The arms of a folding drone swing down by hand through 90°, and must not wear loose. Each arm ends in two aluminium horns on a stainless pin of 4.97 mm. Design the bearing between horn and pin, 480 a year.

Measure from the floor of the round recess in the horn's outer side. The horn's 7 mm bore runs 4.3 mm inward from there. A wire roller turns 0.5 mm beyond the bore's inner end. On the outer side, the hinge's fixed cheek stands 1.2 mm from the floor. A rubber friction washer with an 8.4 mm bore lies in that gap, and it must not be what centres the arm sideways.

At full thrust the arm stands still and each bearing takes up to 630 N across the pin. Rain gets in, and nobody will oil it.

Two jobs meet here: a radial bearing, and a side stop that spares the rubber washer. A flanged bush does both.

The flange is 8.2 mm across, so it fits inside the washer. It is 1.05 mm thick in a 1.2 mm gap. The arm can float by 0.15 mm on each side before bronze meets the cheek.

The body is 7.04 mm for a press fit in the 7 mm bore, and 4.3 mm long, so it ends flush and clear of the roller. The bore of 5.03 mm closes by about 0.02 mm when the bush is pressed in, which leaves about 0.04 mm on the pin.

Less its chamfers, the bore bears on about 4.75 mm of length: 630 / (5 x 4.75) = 27 MPa. Phosphor bronze carries that at rest, and it runs dry on stainless at hand speed.

It is turned from bar. Seat and bore are cut in one chucking, so they are concentric. Chamfers of 0.3 mm lead the bush into the horn and the pin into the bush.

The part in CadQuery (millimetres):

```python
"""Pivot bush."""

import cadquery as cq

BUSH_D, BUSH_PRESS, BUSH_BORE, BUSH_FLANGE_D, BUSH_FLANGE_T, BUSH_CHAMFER = 7, 0.04, 5.03, 8.2, 1.05, 0.3
HORN_IN = 5.5
HORN_OUT = 10.6
BRAKE_SEAT = (13.2, 0.8)  # diameter and depth of the horn's recess, in which the friction washer is bonded
BRAKE_Y = HORN_OUT - BRAKE_SEAT[1]


def bush_profile():
    r, length = (BUSH_D + BUSH_PRESS) / 2, BRAKE_Y - HORN_IN
    return [(BUSH_BORE / 2, length), (r - BUSH_CHAMFER, length), (r, length - BUSH_CHAMFER), (r, 0), (BUSH_FLANGE_D / 2, 0), (BUSH_FLANGE_D / 2, -BUSH_FLANGE_T), (BUSH_BORE / 2, -BUSH_FLANGE_T)]


def make_pivot_bush():
    return (
        cq.Workplane("XZ")
        .polyline(bush_profile())
        .close()
        .revolve(360, (0, 0), (0, 1))
        .edges("%CIRCLE")
        .edges(cq.selectors.RadiusNthSelector(0))
        .chamfer(BUSH_CHAMFER)
    )


result = make_pivot_bush()
```
